To charge a breaker's closing spring, a geared flange pushes a crank disc round through a pawl. The spring later throws the disc ahead of the flange. Design the pawl.

Take the shaft's axis as origin; the disc turns from x toward y. The flange is 64 mm across. Its driving step lies along x, from 24 to 32 mm, and pushes toward y with the drive's rated 110 N m. The pawl's pivot, 11.94 mm thick, stands on the disc at (28, 40), with 8 mm between disc and clip. The flange starts 0.5 mm off the disc. A return spring is anchored on the disc at (46, -6).

A fixed 8 mm pin, 66 mm from the axis, starts 2 mm off the disc. Seen from the disc, it stands at 96° at dead centre and at 84° when charging ends. By then it must have freed the pawl from the flange. 150 a year.

The step pushes at a mean radius of 28 mm, so the pawl carries 110/0.028 = 3.9 kN. Its tip is an arc of 40 mm about the pivot. The thrust therefore passes through the pivot and doesn't turn the pawl out of mesh.

That arc meets the flat step along a 7.4 mm line, at a contact pressure of about 690 MPa. Soft steel would be dented, so the pawl is 16MnCr5, laser cut and case hardened. Its bore and faces are then ground. At 7.8 mm thick it keeps 0.2 mm of play under the clip.

A tail on the far side of the pivot carries a ramp. After dead centre the ramp runs under the fixed pin, which turns the pawl by about 16° and takes its tip outside the flange's 32 mm radius. The drive can then run on without pushing the crank.

A lug with a 4 mm hole takes the return spring's pin. It sits on the side where the spring's pull swings the tip back inward.

The part in build123d (millimetres):

```python
"""Driver pawl. Drawn from its pivot, about which the tip is an arc, so the flange's thrust doesn't turn it.
Past dead centre the tail runs under the knock-out pin and lifts the tip: motor or hand crank then turn free."""

from math import acos, atan2, cos, degrees, dist, radians, sin
from build123d import *

def polar(centre, radius, angle):
    return (centre[0] + radius * cos(radians(angle)), centre[1] + radius * sin(radians(angle)))


def heading(a, b):
    return degrees(atan2(b[1] - a[1], b[0] - a[0]))


O = (0, 0)
DRIVER_PIVOT = (28, 40)
DRIVER_HOOK = (15, -10)
CUT = Mode.SUBTRACT
WAYS = {"X": (1, 0, 0), "Y": (0, 1, 0), "Z": (0, 0, 1)}


def across(axis, start):
    return {"X": Plane.YZ.offset(start), "Y": Plane.XZ.offset(-start), "Z": Plane.XY.offset(start)}[axis]


def outline(points):
    """A face through corners (u, v) or (u, v, radius)."""
    if sum(a[0] * b[1] - b[0] * a[1] for a, b in zip(points, [*points[1:], points[0]])) < 0:
        points = points[::-1]
    with BuildSketch(mode=Mode.PRIVATE) as sketch:
        Polygon(*[p[:2] for p in points], align=None)
        for radius in sorted({p[2] for p in points if len(p) > 2}):
            fillet([v for v in sketch.vertices() if any(p[2:] == (radius,) and dist(p[:2], (v.X, v.Y)) < 1e-4 for p in points)], radius)
    return sketch.sketch


def plate(axis, span, shape, mode=Mode.ADD):
    """An outline or a sketch, extruded along the axis over span."""
    face = outline(shape) if isinstance(shape, list) else shape
    extrude(across(axis, min(span)) * face, abs(span[1] - span[0]), dir=WAYS[axis], mode=mode)


def rounds(axis, span, d, *centres, mode=Mode.ADD):
    with BuildSketch(mode=Mode.PRIVATE) as sketch:
        with Locations(*(centres or [O])):
            Circle(d / 2)
    plate(axis, span, sketch.sketch, mode)


def holes(axis, span, d, *centres):
    rounds(axis, span, d, *centres, mode=CUT)


def link(a, radius_a, b, radius_b):
    """Two round ends and the tangents between them."""
    way, lean = heading(a, b), degrees(acos((radius_a - radius_b) / dist(a, b)))
    with BuildSketch(mode=Mode.PRIVATE) as sketch:
        with BuildLine():
            back = ThreePointArc(*[polar(a, radius_a, way + turn) for turn in (lean, 180, -lean)])
            nose = ThreePointArc(*[polar(b, radius_b, way + turn) for turn in (-lean, 0, lean)])
            Line(back @ 1, nose @ 0)
            Line(nose @ 1, back @ 0)
        make_face()
    return sketch.sketch


reach, span = DRIVER_PIVOT[1], (0.1, 7.9)
with BuildPart() as piece:
    plate("Z", span, [(-3.7, -reach), (4, -reach), (9, 0), (-3.7, 0)])
    rounds("Z", span, 2 * reach, mode=Mode.INTERSECT)
    plate("Z", span, link(O, 11, DRIVER_HOOK, 4.5))
    plate("Z", span, [(7, 8), (-13, 27, 4), (-38, 20, 4), (-38, 11, 4), (-5, -9)])
    holes("Z", span, 12)
    holes("Z", span, 4, DRIVER_HOOK)

result = piece.part
```
